This is the load-bearing tray of a 12-port patch panel for a 10-inch rack, one unit high: M6 fixings on 236.5 x 31.75 mm, 222 mm between posts, 44.45 mm high, at most 125 mm deep, 20,000 a year. Measured from the middle of the front's bottom edge, it shows a row of jacks 203.7 mm wide, 16.3 to 28.7 mm up; holds two circuit boards with undersides 12 mm up on M3 screws at ±17, ±51 and ±85 mm, 23 and 48 mm back; and carries an earth strip 15 mm up, with clamp screws at ±17.8, ±53.4 and ±89 mm, 66.5 mm back, each clamp having a 3 x 0.5 mm key 7.25 mm behind its screw. Twelve cables at 17.8 mm pitch are tied down behind the clamps and load it with 50 N, and a lift-off cover tucks its front lip under the tray's top flange, 42.8 mm up, and screws down at ±71.2 mm, 82 mm back, beside a central earth screw.

The tray must carry 50 N nearly 100 mm behind the rack posts, so I treat its side walls as two brackets. They stand 35 mm high at the front, fall to 17 mm, and are welded to the front for 12 mm at each upper corner. Without those welds the floor's front bend would act as a hinge.

The material is 1.2 mm galvanised DX51D, blanked in a die, folded and powder coated, with bare patches for earthing. The case is 216 mm wide, 3 mm clear of each post. A 204.5 mm window leaves 0.4 mm at each end of the jack row.

The floor steps up to a shelf at 15 mm, where the strip and cables lie. Each cable gets a T-shaped tongue, cut from a 12 x 9 mm opening, whose head keeps the tie from slipping off. Slots of 3.5 x 2.4 mm take the clamp keys, and 4.2 mm holes take clinched standoffs and nuts.

CAD program (CadQuery, mm):

```python
"""Chassis."""

import cadquery as cq

T, BEND_R, RELIEF = 1.2, 1.2, 1.2
OUTER_R = BEND_R + T
SEAM = 0.4  # room for two coats of powder and for the scatter of the folds
WIDTH, HEIGHT, DEPTH, EAR_R = 254, 44, 109, 2.5
RACK_X, RACK_Z = 236.5, 31.75
SLOT_L, SLOT_W, SLOT_OUT = 12, 7, 0.75
WINDOW_W, WINDOW_Z, WINDOW_H, WINDOW_STEP = 204.5, 15.8, 13.4, 0.5
FLANGE_W, FLANGE_D = 199.5, 8
CASE_W, CASE_D, FLOOR_D = 216, 74, 54
FLOOR_W = CASE_W - 2 * OUTER_R
SIDE_HIGH, SIDE_LOW, SIDE_R = 35, 17, 4
SLOPE_Y = 24  # here the seam begins to fall at 45 degrees
SIDE_Y, WELD_Z = 3.6, 23  # below WELD_Z the side walls clear the ears in the flat; above it they are welded to the front
STEP_Y = 56.4  # the step up to the shelf
SHELF_Z, SHELF_R = 15, 2
TIE_Y, TIE_W, TIE_L = 100, 12, 9
CABLE_PITCH = 17.8  # of the cables and their tie tongues; the clamps stand at twice this
TEE_Y, TEE_W, TEE_L, TEE_NECK = 99.8, 8.5, 2.8, 4.5
HANG_D, HANG_X, HANG_Y = 2, (89, 105.5), 106.5
FOOT_X = 4 * CABLE_PITCH
FOOT_Y = 82
CLINCH_D = 4.2
PORTS, PITCH = 12, 17
SCREW_Y = (23, 48)
CLAMP_Y = 66.5
CLAMP_T = 0.5
CLAMP_W = 10
CLAMP_R = 2
KEY_SLOT = (3.5, 2.4)
KEY_Y = CLAMP_W / 2 + CLAMP_R + CLAMP_T / 2


def row(count, pitch):
    return [(i - (count - 1) / 2) * pitch for i in range(count)]


BOARD_X = row(2, PORTS / 2 * PITCH)
CLAMP_X = row(PORTS // 2, 2 * CABLE_PITCH)
SCREW_X = row(PORTS // 4, 2 * PITCH)
STANDOFF_X = [board + x for board in BOARD_X for x in SCREW_X]
STANDOFFS = [(x, y) for y in SCREW_Y for x in STANDOFF_X]
FEET = [(-FOOT_X, FOOT_Y), (FOOT_X, FOOT_Y)]
NUTS = [*[(x, CLAMP_Y) for x in CLAMP_X], *FEET, (0, FOOT_Y)]  # the last takes the earth screw


def band(width, low, high):
    """A piece of the front, between two heights."""
    return cq.Workplane("XZ").moveTo(0, (low + high) / 2).rect(width, high - low).extrude(-T)


# front, with rack slots and jack window; shear cuts part its ears from the bends
front = (
    cq.Workplane("XZ", origin=(0, 0, HEIGHT / 2))
    .rect(WIDTH, HEIGHT)
    .extrude(-T)
    .edges("|Y")
    .fillet(EAR_R)
    .rarray(RACK_X + 2 * SLOT_OUT, RACK_Z, 2, 2)
    .slot2D(SLOT_L, SLOT_W)
    .cutBlind(-T)
    .cut(band(FLOOR_W, 0, OUTER_R))
    .cut(band(FLANGE_W, HEIGHT - OUTER_R, HEIGHT))
    .cut(band(WINDOW_W, WINDOW_Z, WINDOW_Z + WINDOW_H))
    .cut(band(FLANGE_W, WINDOW_Z, WINDOW_Z + WINDOW_H + WINDOW_STEP))
)

# top flange, floor and step
flange = (
    cq.Workplane("YZ")
    .moveTo(0, SIDE_HIGH)
    .vLineTo(HEIGHT - OUTER_R)
    .tangentArcPoint((OUTER_R, OUTER_R))
    .hLineTo(FLANGE_D)
    .vLineTo(HEIGHT - T)
    .hLineTo(OUTER_R)
    .tangentArcPoint((-BEND_R, -BEND_R))
    .vLineTo(SIDE_HIGH)
    .close()
    .extrude(FLANGE_W / 2, both=True)
)
floor = (
    cq.Workplane("YZ")
    .moveTo(0, WINDOW_Z / 2)
    .vLineTo(OUTER_R)
    .tangentArcPoint((OUTER_R, -OUTER_R))
    .hLineTo(FLOOR_D)
    .vLineTo(T)
    .hLineTo(OUTER_R)
    .tangentArcPoint((-BEND_R, BEND_R))
    .vLineTo(WINDOW_Z / 2)
    .close()
    .extrude(FLOOR_W / 2, both=True)
)
step = (
    cq.Workplane("YZ")
    .moveTo(FLOOR_D, 0)
    .hLineTo(STEP_Y - BEND_R)
    .tangentArcPoint((OUTER_R, OUTER_R))
    .vLineTo(SHELF_Z - OUTER_R)
    .tangentArcPoint((BEND_R, BEND_R))
    .hLineTo(DEPTH)
    .vLineTo(SHELF_Z)
    .hLineTo(STEP_Y + OUTER_R)
    .tangentArcPoint((-OUTER_R, -OUTER_R))
    .vLineTo(OUTER_R)
    .tangentArcPoint((-BEND_R, -BEND_R))
    .hLineTo(FLOOR_D)
    .close()
    .extrude(FLOOR_W / 2 - RELIEF, both=True)
)

# side walls, which run on past the floor, and whose welds keep the shelf from sagging
x = CASE_W / 2
channel = (
    cq.Workplane("XZ", origin=(0, SIDE_Y, 0))
    .moveTo(-x, SIDE_LOW)
    .vLineTo(OUTER_R)
    .tangentArcPoint((OUTER_R, -OUTER_R))
    .hLineTo(x - OUTER_R)
    .tangentArcPoint((OUTER_R, OUTER_R))
    .vLineTo(SIDE_LOW)
    .hLineTo(x - T)
    .vLineTo(OUTER_R)
    .tangentArcPoint((-BEND_R, -BEND_R))
    .hLineTo(OUTER_R - x)
    .tangentArcPoint((-BEND_R, BEND_R))
    .vLineTo(SIDE_LOW)
    .close()
    .extrude(SIDE_Y - FLOOR_D)
)
side = (
    cq.Workplane("YZ", origin=(x - T, 0, 0))
    .moveTo(SIDE_Y, OUTER_R)
    .hLineTo(FLOOR_D)
    .vLineTo(0)
    .hLineTo(CASE_D - SIDE_R)
    .tangentArcPoint((SIDE_R, SIDE_R))
    .vLineTo(SIDE_LOW)
    .hLineTo(SLOPE_Y + SIDE_HIGH - SIDE_LOW)
    .lineTo(SLOPE_Y, SIDE_HIGH)
    .hLineTo(T)
    .vLineTo(WELD_Z)
    .hLineTo(SIDE_Y)
    .close()
    .extrude(T)
)

# shelf, with T-shaped tongues for cable ties
shelf = (
    cq.Workplane("XY", origin=(0, CASE_D + SEAM, SHELF_Z - T))
    .box(CASE_W, DEPTH - CASE_D - SEAM, T, centered=(True, False, False))
    .edges("|Z and >Y")
    .fillet(SHELF_R)
)
tee = cq.Workplane("XY", origin=(0, TEE_Y, SHELF_Z)).rect(TEE_W, TEE_L).extrude(-T)
neck = cq.Workplane("XY", origin=(0, TIE_Y - TIE_L, SHELF_Z - T)).box(
    TEE_NECK, TEE_Y - TIE_Y + TIE_L, T, centered=(True, False, False)
)
tie = (
    cq.Workplane("XY", origin=(0, TIE_Y, SHELF_Z))
    .rect(TIE_W, TIE_L)
    .extrude(-T)
    .cut(tee)
    .cut(neck)
    .edges("|Z")
    .fillet(T / 2)
)
hang_holes = (
    cq.Workplane("XY", origin=(0, 0, SHELF_Z))
    .pushPoints([(way * hang_x, HANG_Y) for hang_x in HANG_X for way in (-1, 1)])
    .circle(HANG_D / 2)
    .extrude(-T)
)
# for the clamps' keys
key_slots = (
    cq.Workplane("XY", origin=(0, 0, SHELF_Z))
    .pushPoints([(clamp_x, CLAMP_Y + KEY_Y) for clamp_x in CLAMP_X])
    .rect(*KEY_SLOT)
    .extrude(-T)
    .edges("|Z")
    .fillet(T / 2)
)

# holes for the self-clinching standoffs and nuts
clinch_holes = cq.Workplane("XY").pushPoints(STANDOFFS + NUTS).circle(CLINCH_D / 2).extrude(SHELF_Z)

chassis = (
    front.union(flange)
    .union(floor)
    .union(step)
    .union(channel)
    .union(side)
    .union(side.mirror("YZ"))
    .union(shelf)
)
for tie_x in row(PORTS, CABLE_PITCH):
    chassis = chassis.cut(tie.translate((tie_x, 0, 0)))

result = chassis.cut(hang_holes).cut(key_slots).cut(clinch_holes)
```
